Four infrared diodes in a drone's obstacle sensor look out ahead, astern and to both sides. Each needs the same small window that brings its light through the housing.

Measured along the window's axis from its seat, a flat shoulder in the housing:
- outward, a 3.05 mm hole at most 0.6 mm deep, or none;
- inward, a 2.1 mm hole through the wall, 0.6 to 3.1 mm long;
- the diodes lie on a board whose edge is 0.9 to 3.8 mm inward of the seat. The board's top is 1.15 mm below the axis, and at some places the window reaches over it;
- it may stand out by 2.5 mm.

It must pass infrared, look black, and not be pushed inward by a finger. It stays in for life. The number needed is 400,000 a year.

One lens has to fit four places, so it is a plain round shape that can be turned any way in its hole. Polycarbonate with a black dye that passes infrared gives the look and the light, and moulding suits the number.

A round-nosed head, 3 mm across and 2.1 mm long, stands outside. It steps down to a 2 mm stem, and that shoulder lands on the housing's seat, so a finger can't push the lens in. Glue keeps it from falling out.

The stem goes 3.2 mm inward and leads the light through the wall from the diode's side. Its radius of 1 mm clears the board's top by 0.15 mm where it lies over it. The stem's tip has a 0.3 mm chamfer to find the hole.

The mould parts at the shoulder.

The model, in build123d:

```python
"""Emitter lens. Its stem takes the light of a side-looking diode on the board. Its tip is z = 0."""

import math
from build123d import *

DRAFT = 1.0
SLIGHT = 0.5
NO_DRAFT_TO = 3  # bosses and holes up to this height stand square
LEAD_IN = 0.35  # a peg's chamfer where none is given; the stem's is 0.3
LED_D = 3
EMITTER_L = 5.3
EMITTER_HEAD = 2.1
EMITTER_STEM = 2


def lean(height, angle=DRAFT):
    return height * math.tan(math.radians(angle))


def pin(at, root, tip, d, draft=SLIGHT, plane=Plane.XY):
    """A boss, or the core of a hole: d across at its tip, and wider toward its root."""
    seat = plane.location * Location((at[0], at[1], root), (0 if tip > root else 180, 0, 0))
    height = abs(tip - root)
    return seat * (Solid.make_cone(d / 2 + lean(height, draft), d / 2, height) if draft > DRAFT or (draft and height > NO_DRAFT_TO) else Solid.make_cylinder(d / 2, height))


def peg(at, root, tip, d, lead=LEAD_IN):
    """An upright boss with a chamfered tip."""
    shoulder = tip - math.copysign(lead, tip - root)
    return pin(at, root, shoulder, d).fuse(pin(at, shoulder, tip, d - 2 * lead, 45))


def domed(d, length):
    """A round nose. Its tip is z = 0, and it reaches down."""
    with BuildPart() as dome:
        Cylinder(d / 2, length, align=(Align.CENTER, Align.CENTER, Align.MAX))
        fillet(dome.edges().sort_by(Axis.Z)[-1], d / 2 - 0.01)
    return dome.part


with BuildPart() as lens:
    add(domed(LED_D, EMITTER_HEAD))
    add(peg((0, 0), -EMITTER_HEAD, -EMITTER_L, EMITTER_STEM, 0.3))

result = lens.part
```
